- Holds a panoramic camera of 2.4 kg above a rover, steady enough for sharp pictures while it drives.
- Heights count from the floor of its seat, a bore of 50.6 mm, 14 deep, in a bracket.
- The bracket is an aluminium plate 20 mm thick and on average 55 mm wide, with 100 mm from its root to the mast.
- A screwed foot plugs into the lower end. The camera's plate, 8 mm thick, plugs into the upper end and bears on it at 685 mm. Both are made to suit and bonded.
- The camera is 135 mm tall.
- At 128 mm the mast passes a 51 mm hole in the rover's shell.
- A radio hood sits round it from 134 to 218 mm. Two leads, 4 and 5 mm thick, leave the mast inside the hood, toward the rear, through a rubber sleeve.
- Shocks of 3 g sideways; salt spray.
- Ten a year.

Steadiness decides this part, not strength. The seat and the shell's hole allow a 50 mm tube. With a 2 mm wall its second moment is 87,000 mm⁴. The camera's middle is 760 mm up, so the tube's stiffness is 3 × 69,000 × 87,000/760³ = 41 N/mm. The bracket bends too: its second moment is 55 × 20³/12 = 36,700 mm⁴, which at the camera's height makes 69,000 × 36,700/(100 × 760²) = 44 N/mm. Together they have 21 N/mm, and camera and mast sway at about 14 Hz. On the same bracket a tube of 30 × 2 would sway at 8 Hz, nearer to the rover's own rocking.

A 3 g shock gives 71 N × 0.76 m = 54 N m, and 15 MPa at the foot.

The mast is 6061-T6 tube, sawn to 685 mm. The camera's lead runs up inside, out of the spray. One 16 mm hole in the rear wall, 164 mm up, takes the rubber sleeve for the radio's leads. It lies inside the hood, so rain can't reach it. Foot and camera plate are bonded in, so the tube needs no threads.

The part in build123d (millimetres):

```python
"""Camera mast. z = 0 is its lower end, on the seat's floor, and -y is the rear.
OUTRIGGER_Z (the bracket's underside), POD_Z (the hood's), MAST_HOLE_Z and MAST_TOP count from the ground."""

import math
from build123d import *

UP = (Align.CENTER, Align.CENTER, Align.MIN)
DOWN = (Align.CENTER, Align.CENTER, Align.MAX)
CUT = Mode.SUBTRACT
Z = Vector(0, 0, 1)


def polar(r, degrees):
    return r * math.cos(math.radians(degrees)), r * math.sin(math.radians(degrees))


def frame(at, z=Z, x=None):
    return Location(Plane(origin=at, x_dir=x, z_dir=z))


def spokes(angles, r, z):
    """Places on a round face, looking outward."""
    return [frame((*polar(r, a), z), (*polar(1, a), 0), Z) for a in angles]


def rod(d, z0, z1, mode=Mode.ADD, at=(0, 0)):
    with Locations((*at, min(z0, z1))):
        Cylinder(d / 2, abs(z1 - z0), align=UP, mode=mode)


def drill(places, d, depth):
    with Locations(*places):
        Cylinder(d / 2, depth, align=DOWN, mode=CUT)


def make_ring(bore, outside, length):
    """A round tube that stands on z = 0; without a bore it is solid."""
    with BuildPart() as p:
        rod(outside, 0, length)
        if bore:
            rod(bore, 0, length, CUT)
    return p.part


def tube(d, wall, length):
    return make_ring(d - 2 * wall, d, length)


MAST_D = 50
OUTRIGGER_Z = 646
OUTRIGGER_FLOOR = 6
MAST_TOP = 1337
MAST_WALL = 2
POD_Z = 786
MAST_HOLE, MAST_HOLE_Z = 16, POD_Z + 30

with BuildPart() as p:
    add(tube(MAST_D, MAST_WALL, MAST_TOP - OUTRIGGER_Z - OUTRIGGER_FLOOR))
    drill(spokes([270], MAST_D / 2, MAST_HOLE_Z - OUTRIGGER_Z - OUTRIGGER_FLOOR), MAST_HOLE, 5)

result = p.part
```
